- Walking face of a slotted steel floor panel in a computer room, under shoes and hard castors.
- It lies on a painted steel deck, 599.6 mm square with 2 mm corner radii. All positions are from the deck's centre.
- Deck slots: 88 x 15 mm overall, round-ended, at 47 degrees to the front edge, running from back left to front right. There are 6 columns at 91 mm and 14 rows at 42 mm, both centred. The end rows are cut off straight 266 mm to front and back, with 2.5 mm corners.
- The face must not narrow the slots, and no edge may be open to peeling by feet, wheels or lifting hooks.
- Up to 3 mm is available above the deck, adhesive included. The panel's feet are machined to suit.
- Static charge must drain through it: 100 kilohm to 1 gigaohm from face to earth.
- 3,000 a year, without expensive tooling.

Antistatic PVC sheet drains charge through its thickness and can be bonded all over with conductive adhesive. Ordinary paint would insulate the adhesive from the steel, so the deck must be left bare under the face, and its feet bare where they stand, or all of it be coated with a conductive paint. The resistance still has to be measured on samples.

At 2 mm the sheet can be cut by a steel-rule die, outline and all 84 slots in one stroke. The die is cheap, and laser cutting is ruled out for PVC. The webs between slots come out 12.6 mm wide, ample for the die.

The plan follows the deck with every edge moved back by 0.5 mm. The sheet is therefore 598.6 mm square and its slots are 89 x 16 mm. Steel then projects past the PVC's edge all round, so a lifting hook in a slot rubs on metal and cannot catch under the face. The same step keeps the PVC out of the air path if it is bonded slightly off position. The corners of the cut-off slots grow to 3 mm radius with the offset.

The model, in FreeCAD:

```python
"""Facing. Antistatic PVC walking face."""

import FreeCAD as App
import Part
from FreeCAD import Vector

MODULE = 600
PANEL = MODULE - 0.4  # play to the neighbours, for cutting tolerance and paint
CORNER_R = 2  # for the fitter's hands
SHEET_T, FACING_T = 5, 2  # the steel deck, and this face
FACING_INSET = 0.5  # behind every steel edge, slots too, where nothing can peel it
COLUMNS, COLUMN_PITCH = 6, 91
ROWS, ROW_PITCH = 12, 42  # full slots; one more at each end is cut short by the border
SLOT_L, SLOT_W, SLOT_ANGLE = 88, 15, -47
FIELD = 532  # between the solid borders at front and back
SHORT_SLOT_R = SHEET_T / 2  # corners of the short slots, where a sharp one would crack


def upright_edges(shape):
    return [e for e in shape.Edges if abs(e.tangentAt(e.FirstParameter).z) > 0.99]


def slot_solid(length, width, angle, thickness):
    """A round-ended slot, centred on the origin and turned about Z."""
    r = width / 2
    x = length / 2 - r
    outline = [
        Part.LineSegment(Vector(-x, -r, 0), Vector(x, -r, 0)),
        Part.Arc(Vector(x, -r, 0), Vector(x + r, 0, 0), Vector(x, r, 0)),
        Part.LineSegment(Vector(x, r, 0), Vector(-x, r, 0)),
        Part.Arc(Vector(-x, r, 0), Vector(-x - r, 0, 0), Vector(-x, -r, 0)),
    ]
    face = Part.Face(Part.Wire([c.toShape() for c in outline]))
    solid = face.extrude(Vector(0, 0, thickness))
    return solid.rotated(Vector(0, 0, 0), Vector(0, 0, 1), angle)


def slotted_square(thickness, inset=0):
    """The plan that the steel deck and the facing share, with all its edges moved back by inset."""
    side = PANEL - 2 * inset
    field_w = FIELD + 2 * inset
    field = Part.makeBox(side, field_w, thickness, Vector(-side / 2, -field_w / 2, 0))
    slot = slot_solid(SLOT_L + 2 * inset, SLOT_W + 2 * inset, SLOT_ANGLE, thickness)

    slots = []
    for column in range(COLUMNS):
        x = (column - (COLUMNS - 1) / 2) * COLUMN_PITCH
        for row in range(ROWS + 2):
            y = (row - (ROWS + 1) / 2) * ROW_PITCH
            cutter = slot.translated(Vector(x, y, 0)).common(field)
            corners = [
                e
                for e in upright_edges(cutter)
                if abs(abs(e.Vertexes[0].Y) - field_w / 2) < 1e-4
            ]
            if corners:
                cutter = cutter.makeFillet(SHORT_SLOT_R + inset, corners)
            slots.extend(cutter.Solids)

    square = Part.makeBox(side, side, thickness, Vector(-side / 2, -side / 2, 0))
    square = square.makeFillet(CORNER_R, upright_edges(square))
    return square.cut(slots)


result = slotted_square(FACING_T, FACING_INSET)
Part.show(result)
```
